Close the top of a hollow boat-motor shaft where three leads go down it. Datum: the face of the plastic head's floor, z = 0, on the shaft's axis. The floor has a 33 mm hole and is 2.8 mm thick; right under it begins the shaft, with a 30 mm bore. Round the hole stands a rim, 2 mm high and 39 mm across inside. Two power leads of 6.5 mm pass at x = 2, y = ±3.6 mm, close together because they are twisted below. A data lead of 4 mm passes at x = -9, y = 0. Damp salt air must not get down the shaft, and the leads must not slide or chafe. There is no pressure. Leads are threaded before their ends are fitted. One a product, so 4,000 a year.

Sealing round three leads and one bore at once is a job for soft rubber, so this is an EPDM moulding held by its own squeeze.

The plug is 31 mm across under its flange, and 15 mm long. After the 2.8 mm floor, 12.2 mm of it stands in the shaft. It narrows to 30.7 mm on the way down, so in the shaft it is 0.9 to 0.7 mm over the bore. The last 2 mm taper in, to start it by hand.

A flange 38 mm across and 3 mm thick rests on the floor inside the rim. It stops the plug from going down the shaft and covers the gap round the 33 mm hole.

The lead holes are undersize: 6 mm for the power leads and 3.6 mm for the data lead, so the rubber grips along the full 18 mm. The two power holes keep only 1.2 mm of rubber between them, which their spacing dictates.

The model, in CadQuery:

```python
"""Shaft bung."""

import cadquery as cq

SIDES = (-1, 1)
SHAFT_BORE = 30
BUNG, BUNG_FLANGE, TWIST = (SHAFT_BORE + 1, 15), (38, 3), (2, 3.6, 12.5)  # the last: the twisted pair's middle, its radius, and its turns down the shaft
BUNG_HOLES = [(TWIST[0], s * TWIST[1], 6) for s in SIDES] + [(-9, 0, 3.6)]  # x, y and bore, each under its lead's size

(d, length), (flange, thick) = BUNG, BUNG_FLANGE
bung = (
    cq.Workplane("XZ")
    .polyline([
        (0, -length),
        (0, thick),
        (flange / 2 - 0.2, thick),
        (flange / 2, 0),
        (d / 2, 0),
        (d / 2 - 0.15, 2 - length),
        (d / 2 - 1.5, -length),
    ])
    .close()
    .revolve(360, (0, 0), (0, 1))
)
for x, y, bore in BUNG_HOLES:
    bung = bung.cut(
        cq.Workplane("XY", origin=(x, y, -length)).circle(bore / 2).extrude(length + thick)
    )

result = bung
```
